Takes motion from a yarn winder's crank gear and turns it through a right angle, to the wheel that moves the yarn guide.

- Datum: z = 0 where its axis crosses the upright axis of that wheel; z toward the back cover.
- Crank gear: 59 teeth, module 1, 20°, shift −0.3, acetal; centres 36.5 mm; teeth from z = 20 to 26, with 0.3 mm of end play each way; their tips are chamfered 2 mm at the front, which keeps them off the back of the bevel teeth.
- Wheel: 37 bevel teeth, module 1, 20°, shift −0.3, face 4 mm, acetal. It must turn once for about three turns of this part.
- Wheel's post: ø6, so it fills the axis up to z = 3.
- Front bearing: bore 5.25 mm, thrust face at z = 13.9.
- Rear bearing: bore 8.2 mm, thrust face at z = 26.8, floor at z = 39.6.
- Torque 25 N·mm at worst; 500 turns a minute; greased.
- It goes in from the back, before the cover. 50,000 a year.

Both sets of teeth sit on one short shaft and carry little torque, so they are moulded as a single piece. PA6 is chosen to run against the acetal mates.

- **Spur teeth:** 36.5 mm centres with 59 teeth leave 14. They are 7 mm wide, so the 6 mm crank gear stays covered to within 0.1 mm as the parts take up end play.
- **Bevel teeth:** 12, a ratio of 3.08 to the wheel.
- **Shift:** +0.3 on both matches the mates and keeps such low tooth counts from being undercut.
- **Front stub:** ø5, ending at z = 4, 1 mm short of the wheel's post. Its 10 mm length holds the gear in line until the cover goes on.
- **Rear journal:** ø8, ending at z = 35.
- **Core:** the shaft is hollow from the rear, which leaves about 1.4 mm of wall in the stub and avoids thick lumps.

The model, in FreeCAD:

```python
"""Lay gear. A spur gear and the bevel pinion on one hollow shaft"""

from math import acos, atan2, cos, degrees, hypot, pi, radians, sin, tan
import FreeCAD as App
import Part
from FreeCAD import Vector

wall = 2.4
draft = 1
play = 0.25
small_r = 0.5
spur_m = 1
lay_teeth = 14
bevel_m, bevel_teeth, wheel_teeth, bevel_face = 1, 12, 37, 4
pressure = radians(20)
shift = 0.3
backlash = 0.2
gear_x = -19
lay_w = 7
web = 2
wheel_x = -42
lay_hub = (-27.8, gear_x + lay_w / 2)
stub_d, stub_x, lay_end_d, lay_end_x, lay_wall = 5, -38, 8, -7, 1.4  # the lay gear's hollow journals
slope, fine = tan(radians(draft)), tan(radians(draft / 2))  # journals and cores have half the draft


def boss(d, tip, root, lean=slope):
    """A round boss along z, d across at its tip and drafted toward its root."""
    length = abs(root - tip)
    return Part.makeCone(
        d / 2, d / 2 + length * lean, length, Vector(0, 0, tip), Vector(0, 0, root - tip)
    )


def cored(d, floor, mouth, lean=slope):
    """The core of a moulded hole, d across at its floor and drafted toward its mouth."""
    return boss(d, floor, mouth, lean)


def spline(points):
    """A smooth edge through the points."""
    curve = Part.BSplineCurve()
    curve.interpolate(points)
    return curve.toShape()


def tooth_gap(plane, teeth, module, shifted, widened):
    """A tooth gap centred on +x, with involute flanks and a round root; widened: its share of the backlash."""
    pitch_r = module * teeth / 2
    flank, other = [], []
    for depth in (-1.1, -0.8, -0.5, -0.1, 0.4, 0.9, 1.4):
        r = pitch_r + (shifted + depth) * module
        roll = acos(min(1, pitch_r * cos(pressure) / r))
        half = (pi / 2 - 2 * shifted * tan(pressure) + widened / module) / teeth
        half += tan(roll) - roll - tan(pressure) + pressure
        flank.append(plane.multVec(Vector(r * cos(half), r * sin(half), 0)))
        other.append(plane.multVec(Vector(r * cos(half), -r * sin(half), 0)))
    root = plane.multVec(Vector(pitch_r + (shifted - 1.4) * module, 0, 0))
    return Part.Wire([
        spline(flank),
        Part.LineSegment(flank[-1], other[-1]).toShape(),
        spline(other[::-1]),
        Part.Arc(other[0], root, flank[0]).toShape(),
    ])


def cut_teeth(blank, gap, teeth):
    """Cut the solid gap from the blank, once for each tooth around z."""
    gaps = [gap.rotated(Vector(0, 0, 0), Vector(0, 0, 1), 360 * i / teeth) for i in range(teeth)]
    return blank.cut(gaps)


def spur_gear(teeth, shifted, start, width):
    """A spur gear along z from z = start."""
    plane = App.Placement(Vector(0, 0, start), App.Rotation())
    section = tooth_gap(plane, teeth, spur_m, shifted, backlash / 2)
    gap = Part.Face(section).extrude(Vector(0, 0, width))
    blank = Part.makeCylinder(spur_m * (teeth / 2 + 1 + shifted), width, Vector(0, 0, start))
    return cut_teeth(blank, gap, teeth)


def bevel_gear(teeth, mate, shifted, widened, back):
    """A straight bevel gear with its apex at the origin and its back at z = back."""
    cone, reach, addendum = atan2(teeth, mate), bevel_m * hypot(teeth, mate) / 2, bevel_m * (1 + shifted)
    tip_r, tip_z = reach * sin(cone) + addendum * cos(cone), reach * cos(cone) - addendum * sin(cone)
    toe = 1 - bevel_face / reach
    heel = App.Placement(Vector(0, 0, reach / cos(cone)), App.Rotation(Vector(0, 1, 0), degrees(cone)))
    section = tooth_gap(heel, teeth / cos(cone), bevel_m, shifted, widened)
    gap = Part.makeLoft([section.scaled(size) for size in (0.4, 1.3)], True, True)
    profile = Part.makePolygon([
        Vector(0, 0, tip_z * toe),
        Vector(tip_r * toe, 0, tip_z * toe),
        Vector(tip_r, 0, tip_z),
        Vector(tip_r + (back - tip_z) * slope, 0, back),
        Vector(0, 0, back),
        Vector(0, 0, tip_z * toe),
    ])
    blank = Part.Face(profile).revolve(Vector(0, 0, 0), Vector(0, 0, 1), 360)
    return cut_teeth(blank, gap, teeth)


tip, front, back, end = (x - wheel_x for x in (stub_x, *lay_hub, lay_end_x))
face = back - lay_w
collar = Part.makeCylinder((stub_d + wall) / 2, face - front, Vector(0, 0, front))

gear = (
    bevel_gear(bevel_teeth, wheel_teeth, shift, backlash / 2, face)
    .fuse(spur_gear(lay_teeth, shift, face, lay_w))
    .fuse(boss(stub_d, tip, face, fine))
    .fuse(collar)
    .fuse(boss(lay_end_d, end, back, fine))
)
rims = [
    edge for edge in gear.Edges
    if edge.CenterOfMass.z < tip + 1e-4 or edge.CenterOfMass.z > end - 1e-4
]
result = (
    gear.makeChamfer(small_r, rims)
    .cut(cored(stub_d - 2 * lay_wall, tip + web, end, fine))
    .cut(cored(lay_end_d - 2 * lay_wall - 2 * play, front + web, end, fine))
)
Part.show(result)
```
